A robot vacuum's brush roller plugs into the last gear of its drive, and the owner pulls it out to clear hair. Design that gear. In mm, z runs outboard along the roller's axis.

- It turns in a ball bearing of 10 bore that lies from z −3.2 to 1.8.
- It meets an acetal pinion at a centre distance of 17.2: module 0.8, 15 teeth, 20°, profile shift +0.12, z 2.05 to 6.9.
- The roller's stub is 5.84 square with corners of radius 1.1 and a 0.9 chamfer at its tip. It comes in from the inboard side and lies from z −5.2 to −1.0. It must enter without being looked at.
- A fixed post backs the gear at z 6.75.
- The gearbox's wall round the teeth is 24 across at z 1.8 and narrows outboard, to 23.9 at z 6.5.
- Up to 0.14 N m, at 1,100 rpm, in grease.
- 100,000 a year.

The centre distance settles the teeth: 2 × 17.2 / 0.8 − 15 = 28, with a profile shift of −0.12 to match the pinion. They are 4.2 mm wide. At 0.14 N m they carry 12.5 N, a root stress of 12.5 / (4.2 × 0.8 × 0.35), about 11 MPa. PA6 bears that and runs well against acetal. Gear, shaft and socket are one moulding.

Teeth of full height would be 23.81 mm across their tips, so at z 6.5 the gearbox's wall would be only 0.05 mm away. PA6 grows by about 0.6% in room air, which is 0.07 mm here, so the gear would rub. Its tips are therefore cut to 23.4 mm across; that leaves 0.25 mm all round and a contact ratio of 1.3.

The shank is 10.04 mm across, a light press in the bearing, and a 12 mm shoulder stops it against the inner ring.

The socket is 6.04 mm square at its mouth and narrows slightly inward, so the stub goes in with 0.2 mm of play and finds less further on. A 45° lead-in guides it. The shank's wall is about 1 mm at the socket's corners and only 0.4 mm at the rim of the lead-in, which is its thinnest place. Behind the socket the gear is cored out, which leaves walls of about 2 mm round the core and at its end. A solid toothed disc would be 4.2 mm thick, so it would cool last and might sink. Its outboard face therefore has a ring-shaped recess 2 mm deep, from 10 to 17 mm across, which is clear of the post and leaves a web of 2.2 mm.

The model, in CadQuery:

```python
"""Roller gear."""

import math
import cadquery as cq

DRAFT = 0.6  # degrees
BLADE_PHASE = 17
ROLLER_STAGES = [(0.6, 13, 52), (0.8, 15, 28)]  # 7.5 to 1
DRIVE_PLATE = 1.8
SQUARE, SQUARE_LEAD = 5.8, 0.9


def prism(size, r, z0, z1, draft=DRAFT):
    """A rounded square at z0, narrowing toward z1 by the draft."""
    section = cq.Sketch().rect(size, size).vertices().fillet(r)
    return cq.Workplane("XY", origin=(0, 0, z0)).placeSketch(section).extrude(z1 - z0, taper=draft)


def post(d, z0, z1, draft=DRAFT):
    """A round pin or hole of diameter d at its start."""
    top = d / 2 - (z1 - z0) * math.tan(math.radians(draft))
    return cq.Workplane("XZ").polyline([(0, z0), (d / 2, z0), (top, z1), (0, z1)]).close().revolve()


def gear_outline(module, teeth, shift, phase, z, thinning=0.06):
    """Involute teeth of 20 degrees, one of them pointing along phase."""
    pitch = module * teeth / 2
    base = pitch * math.cos(math.radians(20))
    tip = pitch + module * (1 + shift - max(shift, 0) * 0.6)
    root = pitch - module * (1.25 - shift)
    middle = (base + tip) / 2

    def involute(r):
        return math.tan(math.acos(base / r)) - math.acos(base / r)

    def half(r):
        thickness = module * (math.pi / 2 + 2 * shift * math.tan(math.radians(20))) - thinning
        return thickness / (2 * pitch) + involute(pitch) - involute(r)

    def point(r, angle):
        return r * math.cos(angle), r * math.sin(angle)

    outline = cq.Workplane("XY", origin=(0, 0, z))
    for k in range(teeth):
        centre = math.radians(phase + 360 * k / teeth)
        start = point(root, centre - half(base))
        outline = outline.lineTo(*start) if k else outline.moveTo(*start)
        outline = (
            outline.lineTo(*point(base, centre - half(base)))
            .threePointArc(point(middle, centre - half(middle)), point(tip, centre - half(tip)))
            .lineTo(*point(tip, centre + half(tip)))
            .threePointArc(point(middle, centre + half(middle)), point(base, centre + half(base)))
            .lineTo(*point(root, centre + half(base)))
        )
    return outline.close()


def wheel_teeth(stage, z0, z1, toward=180):
    """The large gear of a stage, with a gap toward its mate."""
    module, small, large = stage
    return gear_outline(module, large, (small - 17) / 17, toward + 180 / large, z0).extrude(z1 - z0)


DRIVE_GEARS = dict(roller=(2.3, 6.5))

socket = SQUARE + 0.24
hub = (
    cq.Workplane("XZ")
    .polyline([(0, -5), (4.72, -5), (5.02, -4.7), (5.02, DRIVE_PLATE), (0, DRIVE_PLATE)])
    .close()
    .revolve()
)
collar = cq.Workplane("XY", origin=(0, 0, DRIVE_PLATE)).circle(6).extrude(3 - DRIVE_PLATE)
gear = wheel_teeth(ROLLER_STAGES[1], *DRIVE_GEARS["roller"], 0).union(collar).union(hub)

gear = gear.cut(prism(socket, 0.6, -5, -0.5).rotate((0, 0, 0), (0, 0, 1), -BLADE_PHASE))
gear = gear.cut(post(5.4, -1, 4.5, 2))

# lead-in for the roller's stub
lead = (
    prism(socket + 2 * SQUARE_LEAD, 0.6 + SQUARE_LEAD, -5, -4, 45)
    .rotate((0, 0, 0), (0, 0, 1), -BLADE_PHASE)
    .intersect(post(8.6, -5, -4, 5))
)
gear = gear.cut(lead)

# recess that thins the disc to a web
recess = cq.Workplane("XZ").polyline([(5.02, 4.5), (8.48, 4.5), (8.5, 6.6), (5, 6.6)]).close().revolve()
gear = gear.cut(recess)

# cuts the tips clear of the gearbox's wall
gear = gear.intersect(cq.Workplane("XY").circle(23.4 / 2).extrude(10, both=True))

result = gear
```
